Design the piece that leads air from an end block into a cylinder tube, centres and seals the tube, and stops the piston. Measure z from the floor of the block's recess, toward the tube.

Behind the floor the block has a seat 6 mm in diameter and 2.3 deep, with a 4.2 air hole beyond it. A second 4.2 air hole, drilled from the block's top, breaks through one side of the seat between z = -2.3 and -0.9. The piece is bonded in the seat and on the recess floor. The tube, 12 outside and 10 inside, is pulled toward the floor with 500 N, and its end must rest at z = 1.5. An O-ring of 7.5 x 1.5 seals the bore and must lie between z = 5 and 8.5, past the tube's widened mouth.

The piston lands at z = 9.35 on a 9 mm soft ring, with up to 55 N, and 110 N for a moment while its load is stopped. A 4 mm button stands 1.5 mm ahead of that ring and must not touch. Air reaches 1.05 MPa. We need 6,000 a year.

Every surface is round about one axis, so this is a turned part, in 6061 with nickel plating. A 5.95 shank, 2 long, enters the 6 mm seat and leaves a thin gap for the bond. The 12 mm flange is 1.5 thick: the tube's end clamps it to the recess floor, so the bond has to seal but does not carry the 500 N. Where the second air hole cuts the seat, at most 0.9 mm of the shank's bond is left to seal, so the compound must cover the flange's underside as well.

The nose is 9.9 in the 10 mm bore. Its O-ring groove lies from z = 6 to 8 with a 7.6 floor, which leaves 1.2 mm for the 1.5 cord, a 20% squeeze.

The nose ends at z = 9.35, and this face sets the stroke. From here a 5 mm bore runs 7 deep, so the piston's 4 mm button enters with 0.5 mm all round. It then narrows to the block's 4.2 airway. Under the O-ring groove the wall is (7.6 - 5) / 2 = 1.3 mm.

CAD program (FreeCAD, mm):

```python
"""Spigot. Carries the tube and its gasket, and stops the piston; z = 0 lies on the floor of the block's recess."""

import math
import FreeCAD as App
import Part
from FreeCAD import Vector

BORE, TUBE_D, STROKE = 10, 12, 150
END_GAP = 1.5  # slider to end block at either end of the nominal stroke
OVERTRAVEL = 0.15  # at each end, so that every cylinder of a lot makes its full stroke, +1/0
LEAD_IN = 0.3
M5 = (5, 0.8, 4.2)
DRILL_POINT = 140
BLOCK_L = 17.5
RECESS_FLOOR = 12
SPIGOT_SEAT_D = 6
SPIGOT_SHANK_L = 2
SPIGOT_SHANK_D = SPIGOT_SEAT_D - 0.05
FLANGE_D, FLANGE_T = TUBE_D, 1.5
SPIGOT_D, SPIGOT_BORE, SPIGOT_BORE_L = BORE - 0.1, 5, 7
GASKET_X, GASKET_GROOVE_W, GASKET_GROOVE_D = 18, 2, 7.6
SLIDER_L = 38
MAGNETS, MAGNET_T, YOKE_T = 3, 3, 1.5
POLE_PITCH = MAGNET_T + YOKE_T
STACK_L = MAGNETS * POLE_PITCH + YOKE_T
PISTON_END_L = 7
BUMPER_T = 2
LENGTH = STROKE + SLIDER_L + 2 * (END_GAP + BLOCK_L)
PISTON_L = STACK_L + 2 * (PISTON_END_L + BUMPER_T)
SPIGOT_END = (LENGTH - STROKE - PISTON_L) / 2 - OVERTRAVEL  # the bumpers land on the spigots and so set the stroke
SPIGOT_L = SPIGOT_END - RECESS_FLOOR


def point_length(d):
    return d / 2 / math.tan(math.radians(DRILL_POINT / 2))


def lathe(*points):
    """A half section of (diameter, z) points, ready to revolve about Z."""
    section = [Vector(d / 2, 0, z) for d, z in points]
    return Part.Face(Part.makePolygon(section + section[:1]))


groove, groove_end = GASKET_X - RECESS_FLOOR, GASKET_X + GASKET_GROOVE_W - RECESS_FLOOR
bore_end = SPIGOT_L - SPIGOT_BORE_L
step = point_length(SPIGOT_BORE - M5[2])
spigot = lathe((M5[2], -SPIGOT_SHANK_L), (SPIGOT_SHANK_D - 2 * LEAD_IN, -SPIGOT_SHANK_L), (SPIGOT_SHANK_D, LEAD_IN - SPIGOT_SHANK_L), (SPIGOT_SHANK_D, 0),
               (FLANGE_D, 0), (FLANGE_D, FLANGE_T), (SPIGOT_D, FLANGE_T),
               (SPIGOT_D, groove), (GASKET_GROOVE_D, groove), (GASKET_GROOVE_D, groove_end), (SPIGOT_D, groove_end), (SPIGOT_D, SPIGOT_L - LEAD_IN), (SPIGOT_D - 2 * LEAD_IN, SPIGOT_L),
               (SPIGOT_BORE, SPIGOT_L), (SPIGOT_BORE, bore_end), (M5[2], bore_end - step)).revolve(Vector(0, 0, 0), Vector(0, 0, -1), 360)

result = spigot
Part.show(result)
```
